- The door of a plasma chamber has a round window. This ring holds the glass in and presses an RF screen against the door.
- Datum: the window's axis and the door's outer face.
- Door: sight hole 68; six M5 threads, 12 deep, on a 110 circle.
- Glass: 86 x 10, sunk in the door, on a 3 mm sealing cord that has to be squeezed by 0.7 mm.
- Cushion over the glass: 68 inside, 89.8 outside, flush with the door's face.
- Screen: woven mesh 128 across and 0.2 thick, with 5.5 holes on the same circle. It lies over cushion and door and must touch the door's bare metal all round, or 13.56 MHz leaks out.
- People look in from the front and from the side. The door stays below 60 °C.
- Yearly need: 60.

The ring has to press evenly, because the mesh only screens where it touches the door. The six screws stand 55 mm apart, and 12 mm of thickness keeps the ring stiff between them. Its back is flat, so it clamps mesh and cushion in one plane.

It is 132 across and covers the mesh, whose cut wires would scratch, by 2 mm all round. The 62 bore reaches 3 mm inside the cushion and holds it down right to its edge.

A straight bore through 12 mm would cut off the view from the side. I bevel it at 45 degrees from 62 to 80, which leaves a 3 mm lip at the mesh.

The screw heads sink into counterbores 5.5 deep, with 6.5 mm of metal under them.

It is turned from 6061 bar, drilled on the mill and anodised. The coating does no harm to the screening, as the mesh makes its contact on the door.

The model, in build123d:

```python
"""Window ring. Its back is z = 0 and lies on the mesh, 0.2 in front of the door's outer face; z points outward."""

from math import cos, pi, sin
from build123d import *

X, Y, Z = Vector(1, 0, 0), Vector(0, 1, 0), Vector(0, 0, 1)
CLEAR = {3: 3.4, 4: 4.5, 5: 5.5, 6: 6.6, 8: 9}
COUNTERBORE = {4: 8, 5: 9.5, 6: 11}
RING_D, RING_T, RING_BORE, RING_CIRCLE = 132, 12, 62, 110


def at(point, z=Z, x=None):
    """A place with its own z axis, and x axis if that matters."""
    return Plane(origin=point, x_dir=x, z_dir=z).location


def bolt_circle(d, count, u=0, v=0):
    return [(u + d / 2 * cos(2 * pi * k / count), v + d / 2 * sin(2 * pi * k / count)) for k in range(count)]


def rod(d, length, starts=((0, 0, 0),), along=Z, mode=Mode.ADD):
    with Locations(*[at(p, along) for p in starts]):
        Cylinder(d / 2, length, align=(Align.CENTER, Align.CENTER, Align.MIN), mode=mode)


def drill(d, depth, mouths=((0, 0, 0),), along=Z):
    rod(d, depth, mouths, along, Mode.SUBTRACT)


def outline(points, plane=Plane.XY):
    """A polygon; a third number rounds that corner."""
    with BuildSketch(plane) as sketch:
        Polygon(*[p[:2] for p in points], align=None)
        for u, v, *radius in points:
            if radius:
                fillet(sketch.vertices().sort_by_distance((u, v))[0], radius[0])
    return sketch.sketch


def turned(profile, origin=(0, 0, 0), along=Z, mode=Mode.ADD):
    """A profile of (radius, height) points, revolved."""
    radial = Y if abs(along.X) > 0.5 else X
    revolve(outline(profile, Plane(origin, radial, radial.cross(along))), Axis(origin, along), mode=mode)


screws = bolt_circle(RING_CIRCLE, 6)
with BuildPart() as ring:
    turned([(RING_BORE / 2, 0), (RING_D / 2, 0), (RING_D / 2, RING_T - 1), (RING_D / 2 - 1, RING_T), (RING_BORE / 2 + 9, RING_T), (RING_BORE / 2, RING_T - 9)])
    drill(CLEAR[5], RING_T, screws)
    drill(COUNTERBORE[5], 5.5, [(*p, RING_T) for p in screws], -Z)

result = ring.part
```
